- Job: hold one end of a toothed belt to the slider of a linear axis, and let that end be shifted to tension the belt.
- The belt is 25 mm wide. It lies teeth down in a clamp block whose top is level with the slider's two ridges. The block has M4 threads at ±15.5 mm from the belt's centre line.
- The ridges run along the belt from 20 to 28.5 mm each side of that line. Each has two M4 threads at ±24.2 mm, 16 mm apart along the belt.
- The belt's end must shift 2.5 mm either way from the middle of those threads.
- A fixed cover passes 5 mm above the ridges at 28 mm from the centre line.
- Belt pull: 478 N at worst, along the ridges.
- Dry indoor air.
- 2,000 a year, two in each axis.

The piece is a flat bridge: it presses on the belt's back, takes the clamp's screws and passes the pull to the ridges. Height is scarce. With 2 mm of steel and a 2.2 mm button head the stack is 4.2 mm, inside the 5 mm under the cover.

Strength is ample. Across two slots the section is (57 − 9) × 2 = 96 mm², so 478 N gives 5 MPa. The four ridge screws hold by friction; at a coefficient of 0.15 each needs about 800 N of clamping, and the clamp's two screws about 1600 N each, which an M4 gives easily.

I laser-cut it from DC01, tumble it and plate it with zinc. It is 57 × 32 mm, as wide as the ridges. Four slots, 4.5 mm wide with 5 mm between end centres, give the 2.5 mm of shift each way. Two round 4.5 mm holes take the clamp's screws. The shape is symmetrical, so it fits either way round.

CAD program (build123d, mm):

```python
"""Belt stay."""

from build123d import *

CLEAR = {3: 3.4, 4: 4.5, 5: 5.5}
STAY_T = 2
STAY_SIZE = (57, 32)
STAY_CORNER = 2
STAY_SLOTS = (48.4, 16)
STAY_TAKE_UP = 5
CLAMP_SCREW_PITCH = 31
SIDES = (-1, 1)
CLAMP_SCREWS = [(s * CLAMP_SCREW_PITCH / 2, 0) for s in SIDES]


def stay_outline():
    with BuildSketch() as outline:
        RectangleRounded(*STAY_SIZE, STAY_CORNER)
        with GridLocations(*STAY_SLOTS, 2, 2):
            SlotCenterToCenter(STAY_TAKE_UP, CLEAR[4], rotation=90, mode=Mode.SUBTRACT)
        with Locations(*CLAMP_SCREWS):
            Circle(CLEAR[4] / 2, mode=Mode.SUBTRACT)
    return outline.sketch


with BuildPart() as stay:
    extrude(stay_outline(), amount=STAY_T)

result = stay.part
```
